Pressed between a copper tube and a Ø4.0 mm pin, this spring passes 45 A from one to the other in a solar connector that stands in up to 85 °C. The tube's bore is Ø4.6 mm; measured from its turned-in mouth, which stops the band at the front, three dents at 8.3 mm reach 0.2 mm inward and stop it at the rear. The pin enters from the front and may be withdrawn and put back, and every contact point must keep its force; the maker's strip die cannot close a ring behind a stretch that already bows inward, and 2,000,000 are made a year.

The gap between pin and tube is only 0.3 mm, so the spring has to be thin, strong and conductive. Hardened beryllium copper strip, 0.15 mm thick, is slotted, bowed and rolled in a progressive die, then silvered.

Eleven separate louvers, 0.9 mm wide, share the current at 4.1 A each. They bow in to about Ø3.6, so the pin lifts each by about 0.2 mm and is pressed with about 2.4 N.

The bending moment at the fixed end is 3/16 × 2.4 × 6.7 = 3.0 N·mm, which gives about 890 MPa. The strip yields at about 950, so the louvers spring back, with little to spare.

The die closes one split ring, 1 mm long, at the front. At the rear each louver ends in a rounded heel that slides on the tube as the louver flattens. The band is 8.2 mm long, 0.1 mm short of the dents.

The model, in CadQuery:

```python
"""Contact band, drawn as it sits in the tube without the pin; its ring is rolled to 4.9 across and sprung in. Louvers bow in to press on the pin; the sprung ring and their rounded heels bear on the tube."""

import cadquery as cq
from math import pi, sin, cos, tan

TUBE_D = 5.4
STRIP = 0.4
TUBE_BORE_R = TUBE_D / 2 - STRIP
BAND_L = 8.2
BAND_T = 0.15
BAND_RING = 1
LOUVERS, LOUVER_W, LOUVER_ROOT, WAIST_X, WAIST_D, WAIST_BEND, HEEL_X = 11, 0.9, 1.4, 4.5, 3.6, 2, 7.7
BAND_CORNER = TUBE_BORE_R - LOUVER_W / 2 / sin(pi / LOUVERS)
BAND_FLAT = BAND_CORNER + LOUVER_W / 2 / tan(pi / LOUVERS)
LOUVER = [(LOUVER_ROOT, BAND_FLAT), (WAIST_X, WAIST_D / 2 + BAND_T), (HEEL_X, TUBE_BORE_R - 0.04), (BAND_L, TUBE_BORE_R - 0.08)]


def around(shape, count):
    """A circular pattern about X."""
    return [shape.rotate((0, 0, 0), (1, 0, 0), 360 * i / count) for i in range(count)]


def wall(line, thickness):
    """The profile of a strip that lies inside the line."""
    return line + [(x, r - thickness) for x, r in reversed(line)]


def rounded_prism(flat, corner):
    """A prism along X with a side per louver and rounded corners, one corner up."""
    radius = flat / cos(pi / LOUVERS)
    angles = [pi / 2 + 2 * pi * i / LOUVERS for i in range(LOUVERS)]
    return (
        cq.Workplane("YZ")
        .polyline([(radius * cos(a), radius * sin(a)) for a in angles])
        .close()
        .extrude(BAND_RING)
        .edges("|X")
        .fillet(corner)
    )


louver = (
    cq.Workplane("XY")
    .polyline(wall([(BAND_RING, BAND_FLAT), *LOUVER], BAND_T))
    .close()
    .extrude(LOUVER_W / 2, both=True)
    .edges("|Z")
    .edges(cq.selectors.BoxSelector((WAIST_X - 0.1, 0, -LOUVER_W), (HEEL_X + 0.1, TUBE_D, LOUVER_W)))
    .fillet(WAIST_BEND)
)

gap = (
    cq.Workplane("YZ")
    .center(0, BAND_FLAT)
    .rect(2 * BAND_CORNER * sin(pi / LOUVERS) - BAND_T, 1)
    .extrude(BAND_RING)
)
band = (
    rounded_prism(BAND_FLAT, BAND_CORNER)
    .cut(rounded_prism(BAND_FLAT - BAND_T, BAND_CORNER - BAND_T))
    .cut(gap)
)
for blade in around(louver.rotate((0, 0, 0), (1, 0, 0), -90), LOUVERS):
    band = band.union(blade)

result = band
```
